On top of a robot's forearm stub there is a service hole, used only when the joint below is taken apart. It needs a closure.

- The hole is 26 mm across, in a wall about 3 mm thick. Round it runs a recess, 30.2 mm across and 1.5 mm deep from the outer face.
- The robot's wrist swings close above, so the closure must lie flush.
- The only metal behind the hole that could take a screw, the foot of the forearm's bracket, lies 7.5 mm below the outer face, and cables run over it: keep within 3.5 mm of the outer face.
- The workshop must be able to get it out without harming the painted cover.
- It faces the wrist, so it looks down when the arm hangs and up when the forearm is raised. The robot works in a public hall, so it should keep dust out. No load but its own weight, in any position of the arm.

Two per robot, 200 a year.

With no metal in reach of a screw, the plug is a stepped disc that locates itself and is held by removable tape on its rim. A plain disc couldn't be got out without harm: a blade would have to enter a gap of 0.3 mm and lever on the cover's paint. So the plug has a blind hole in the middle of its outer face, printed 2.5 mm across and 2 mm deep, and threaded M3 with a bottoming tap after painting. That leaves about 1 mm of full thread, two turns, enough for a screw to pull the plug out, and the 1 mm left below the hole keeps the dust out.

The flange is 29.6 mm across and 1.4 mm thick, with 0.3 mm of play all round. With tape 0.1 mm thick under it, it fills the 1.5 mm deep recess and lies flush; a flange as thick as the recess is deep would stand 0.1 mm proud. Printed sizes stray by 0.2 mm on each piece, 0.4 mm together, so the 0.6 mm of play on the diameter leaves 0.2 mm for the paint; a 30 mm flange would have only 0.2 mm in all, and could jam. The flange's 2.1 mm wide underside, 1.8 mm of which lies over the recess's floor, is the seat for the tape and closes the hole to dust. Below it a spigot of 25.4 mm, 1.6 mm long, drops into the 26 mm hole and stops the plug from sliding while the tape takes hold. The whole piece is 3 mm high and stays clear of the cables. A 0.3 mm chamfer leads the spigot in.

PA12 powder printing suits so small a piece; it is painted to match the cover round it. Snap hooks were possible, but they would wear and could break off inside the arm.

CAD program (FreeCAD, mm):

```python
"""Forearm plug."""

import FreeCAD as App
import Part
from FreeCAD import Vector

LEAD = 0.3
CAP_T = 1.4  # with 0.1 of tape under it, it fills the recess
PLUG_D = 29.6
PULL_D, PULL_DEPTH = 2.5, 2  # tapped M3, for a screw that pulls the plug out


plug = Part.makeCylinder(PLUG_D / 2 - 2.1, 3 - CAP_T, Vector(0, 0, -3))
plug = plug.makeChamfer(LEAD, [e for e in plug.Edges if e.CenterOfMass.z < -2.99])
cap = Part.makeCylinder(PLUG_D / 2, CAP_T, Vector(0, 0, -CAP_T))
pull = Part.makeCylinder(PULL_D / 2, PULL_DEPTH, Vector(0, 0, -PULL_DEPTH))

result = plug.fuse(cap).cut(pull).removeSplitter()
Part.show(result)
```
